- The face that carries a robot's tools: 210 kg, its centre 240 mm out and 270 mm aside.
- Tool side: ISO 9409-1-125-6-M10, with 160 h8 rim, 80 H7 × 8 mm recess, six M10 on a 125 mm circle and a 10 H7 pin hole.
- Reducer side: output 108 mm in diameter, which centres this part. Ten M10 threads on a 43 mm radius, five each side, 23° apart.
- An 8 mm spring pin stands 10 mm out of the output's face, on the same 43 mm radius, midway between the two groups of threads and in line with the tool's pin hole.
- The output's 32 mm bore leads to the grease. An O-ring of 48 mm inside diameter lies round it in the output's face, and seals against this part.
- The reducer's fixed case, 158 mm across, lies 4 mm behind the output's face. A pointer on it, opposite the spring pin, calls for a zero mark on the rim.
- Tool face to output face: 26 mm.
- Torque: 1,960 N m peak.
- The reducer is regreased through this part, without taking the tool off.
- Knocks, dust, oil mist.
- Yearly need: 200.

The difficulty is that the reducer's screws, on a 43 mm radius, fall on the edge of the tool's 80 mm recess. They are sunk in two kidney-shaped pockets, 18.5 mm deep. The heads end 0.5 mm below the recess floor, so any standard tool seats. The price is that only two 64° arcs of the recess wall remain for centring.

That leaves 7.5 mm under the heads, one reason for 42CrMo4; tool threads that are used often are another. Ten M10 of class 12.9, at about 48 kN each and friction 0.12, carry 10 × 48 × 0.12 × 43 = 2,480 N m against 1,960.

A 3 mm lip at the back fits over the output and stops 1 mm short of the fixed case. Right through the 29 mm of metal there, the tool threads would let a screw that reaches in more than 30 mm jam against that case. So they are blind, with 20 mm of thread, twice the screw's diameter, and 2 mm of metal left under the drill's point. A longer screw bottoms before it clamps the tool: the robot's manual must limit the reach to 20 mm. A spring pin sets the angle. Grease enters by an M8 port in the rim and a drilling to the middle.

The flange is turned from bar, tapped in a jig, milled for pockets and pin hole, and blackened, since paint would spoil the fits.

The model, in build123d:

```python
"""Tool flange."""

import math
from collections import namedtuple
from build123d import *

X, Y, Z = Vector(1, 0, 0), Vector(0, 1, 0), Vector(0, 0, 1)
ADD = Mode.ADD
CUT = Mode.SUBTRACT


def face(x, y, z, way):
    """A place whose z axis points along way."""
    return Plane((x, y, z), x_dir=Y if abs(way.X) > 0.01 else X, z_dir=way).location


def lift(place, z):
    return place * Pos(0, 0, z)


def flip(place):
    return place * Rot(180, 0, 0)


def ring(place, r, angles):
    return [place * Rot(0, 0, a) * Pos(r, 0, 0) for a in angles]


def evenly(count, first=0):
    return [first + 360 * k / count for k in range(count)]


def groups(middles, count, step):
    return [m + step * (k - (count - 1) / 2) for m in middles for k in range(count)]


def polar(r, angle, about=(0, 0)):
    return about[0] + r * math.cos(math.radians(angle)), about[1] + r * math.sin(math.radians(angle))


THREAD_PITCH = {3: 0.5, 4: 0.7, 5: 0.8, 6: 1, 8: 1.25, 10: 1.5, 12: 1.75, 16: 2, 20: 2.5, 24: 3}
CLEAR = {3: 3.4, 4: 4.5, 5: 5.5, 6: 6.6, 8: 9, 10: 11, 12: 13.5, 16: 17.5, 24: 26}
Holes = namedtuple("Holes", "places d depth tap tap_depth ream spot sink", defaults=(0, 0, False, None, 0))


def tapped(places, m, depth, spot=None, drill=None):
    return Holes(places, round(m - THREAD_PITCH[m], 2), drill or depth + 3 * THREAD_PITCH[m], m, depth, spot=spot)


def passing(places, m, depth, spot=None, sink=0):
    return Holes(places, CLEAR[m], depth + 2, spot=spot, sink=sink)


Reducer = namedtuple("Reducer", "output nose setback flange front back pilot length bore case_r case_angles case_m rings out_m")
R4 = Reducer(210, 295, 0, 302, 0, 44, 244, 76, 80, 135, groups([115], 11, 10) + groups([295], 7, 10), 10, [(92, evenly(12, 15))], 10)
R6 = Reducer(108, 158, 4, 190, 21, 42, 160, 68, 32, 87, evenly(16, 11.25), 8, [(43, groups((90, 270), 5, 23))], 10)
MAIN_BEARING = (160, R4.nose, 35)
R4_HUB_GRIP = 10
R4_PIN_R = 69
R4_HUB_L = MAIN_BEARING[2] + R4_HUB_GRIP
CLOCK_PIN_D, CLOCK_PIN_L = 8, 20  # a spring pin in each output clocks its link


def output_screws(place, r, z=0):
    return [p for radius, angles in r.rings for p in ring(lift(place, z), radius, angles)]


def clock_pin(place, r):
    """On the outer ring of an output's screws, between the last and the first; reducer 4 has it in the end of its hub."""
    radius, angles = r.rings[0]
    radius, z = (R4_PIN_R, R4_HUB_L) if r is R4 else (radius, 0)
    return ring(lift(place, z), radius, [(angles[0] + angles[-1]) / 2 - 180])[0]


def clock_hole(*places):
    return Holes(list(places), CLOCK_PIN_D, CLOCK_PIN_L / 2 + 1)


FLANGE_D, FLANGE_T, FLANGE_LIP, FLANGE_COLLAR, FLANGE_CIRCLE, FLANGE_PIN = 160, 26, 3, 164, 125, 10
FLANGE_RECESS, FLANGE_RECESS_DEPTH, FLANGE_BORE, FLANGE_BORE_DEPTH = 80, 8, 46, 12
FLANGE_POCKET = 18.5
FLANGE_POCKET_W = 18


def outline(points):
    """A closed sketch through (x, y) or (x, y, corner radius)."""
    corners, edges = [], []
    for before, here, after in zip([points[-1], *points], points, [*points[1:], points[0]]):
        p = Vector(*here[:2])
        if len(here) == 2:
            corners.append([p])
            continue
        u, v = (Vector(*before[:2]) - p).normalized(), (Vector(*after[:2]) - p).normalized()
        half = math.acos(u.dot(v)) / 2
        leg = here[2] / math.tan(half)
        corners.append([p + u * leg, p + (u + v).normalized() * here[2] * (1 / math.sin(half) - 1), p + v * leg])
    for corner, following in zip(corners, [*corners[1:], corners[0]]):
        if len(corner) == 3:
            edges.append(Edge.make_three_point_arc(*corner))
        if (corner[-1] - following[0]).length > 1e-6:
            edges.append(Edge.make_line(corner[-1], following[0]))
    return Face(Wire(edges))


def kidney(r, width, first, last):
    """A slot along a circle, from one angle to another."""
    half, middle = width / 2, (first + last) / 2
    outer, inner = [polar(r + half, a) for a in (first, middle, last)], [polar(r - half, a) for a in (last, middle, first)]
    arcs = [outer, [outer[2], polar(half, last + 90, polar(r, last)), inner[0]], inner, [inner[2], polar(half, first - 90, polar(r, first)), outer[0]]]
    return Face(Wire([Edge.make_three_point_arc(*arc) for arc in arcs]))


def pad(sketch, z0, z1, at=Pos(), mode=ADD, edge=0):
    """Extrudes a sketch from z0 to z1 of a place; edge rounds both ends."""
    if not edge:
        return extrude(lift(at, z0) * sketch, z1 - z0, dir=Plane(at).z_dir, mode=mode)
    with BuildPart() as rounded:
        extrude(sketch, z1 - z0, dir=Z)
        ends = rounded.edges().group_by(Axis.Z)
        fillet(ends[0] + ends[-1], edge)
    return add(lift(at, z0) * rounded.part, mode=mode)


def turned(profile, at=Pos(), mode=ADD, arc=360):
    """Revolves a profile (radius, z) about the z axis of a place."""
    return revolve(at * (Plane.XZ * outline(profile)), Axis(at.position, Plane(at).z_dir), arc, mode=mode)


def drill(*sets):
    """Cuts sets of holes, with their threads, spot faces, countersinks and drill points."""
    for h in sets:
        mouth = (h.tap or h.d) / 2
        profile = [(0, -h.depth - h.d / 2 * math.tan(math.radians(31))), (h.d / 2, -h.depth)]
        profile += [(h.d / 2, -h.tap_depth), (mouth, -h.tap_depth)] if h.tap else []
        profile += [(mouth, mouth - h.sink / 2), (h.sink / 2, 0)] if h.sink else [(mouth, 0)]
        profile += [(h.spot[0] / 2, 0), (h.spot[0] / 2, h.spot[1]), (0, h.spot[1])] if h.spot else [(0, 0)]
        tool = turned(profile, mode=Mode.PRIVATE)
        add([place * tool for place in h.places], mode=CUT)


FLANGE_BACK = [(R6.output / 2 + 0.5, -FLANGE_LIP), (R6.output / 2, 0.5 - FLANGE_LIP), (R6.output / 2, 0)]
FLANGE_RIM = [(FLANGE_D / 2 - 5, FLANGE_T), (FLANGE_D / 2, FLANGE_T - 4), (FLANGE_D / 2, FLANGE_LIP), (FLANGE_COLLAR / 2, FLANGE_LIP - 1)]
FLANGE_FRONT = [point for d, top, depth in ((FLANGE_RECESS, FLANGE_T, FLANGE_RECESS_DEPTH), (FLANGE_BORE, FLANGE_T - FLANGE_RECESS_DEPTH, FLANGE_BORE_DEPTH))
                for point in ((d / 2 + 1, top), (d / 2, top - 1), (d / 2, FLANGE_T - depth))]
FLANGE_POCKET_R, FLANGE_POCKET_ENDS = R6.rings[0][0], [(R6.rings[0][1][k], R6.rings[0][1][k + 4]) for k in (0, 5)]
GREASE_AT = face(-FLANGE_D / 2, 0, 8, -X)
FLANGE_HOLES = {
    "tool screws": tapped(ring(Pos(0, 0, FLANGE_T), FLANGE_CIRCLE / 2, evenly(6, 30)), 10, 20),  # blind, so that no screw reaches the reducer's case
    "tool pin": Holes(ring(Pos(0, 0, FLANGE_T), FLANGE_CIRCLE / 2, [0]), FLANGE_PIN, 12, ream=True),
    "reducer screws": passing(output_screws(Pos(), R6, FLANGE_T - FLANGE_POCKET), R6.out_m, FLANGE_T - FLANGE_POCKET),
    "grease port": tapped([GREASE_AT], 8, 10, drill=FLANGE_D / 2 - 12),
    "grease way": Holes([face(-14, 0, 0, -Z)], 4, 6),
    "clock pin": clock_hole(flip(clock_pin(Pos(), R6))),
    "zero mark": Holes([face(-FLANGE_D / 2, 0, 17, -X)], 2, 1),
}

with BuildPart() as flange:
    turned([(0, 0), *reversed(FLANGE_BACK), (FLANGE_COLLAR / 2, -FLANGE_LIP), *reversed(FLANGE_RIM), *FLANGE_FRONT, (0, FLANGE_T - FLANGE_BORE_DEPTH)])
    for ends in FLANGE_POCKET_ENDS:
        pad(kidney(FLANGE_POCKET_R, FLANGE_POCKET_W, *ends), FLANGE_T - FLANGE_POCKET, FLANGE_T, mode=CUT)
    drill(*FLANGE_HOLES.values())

result = flange.part
```
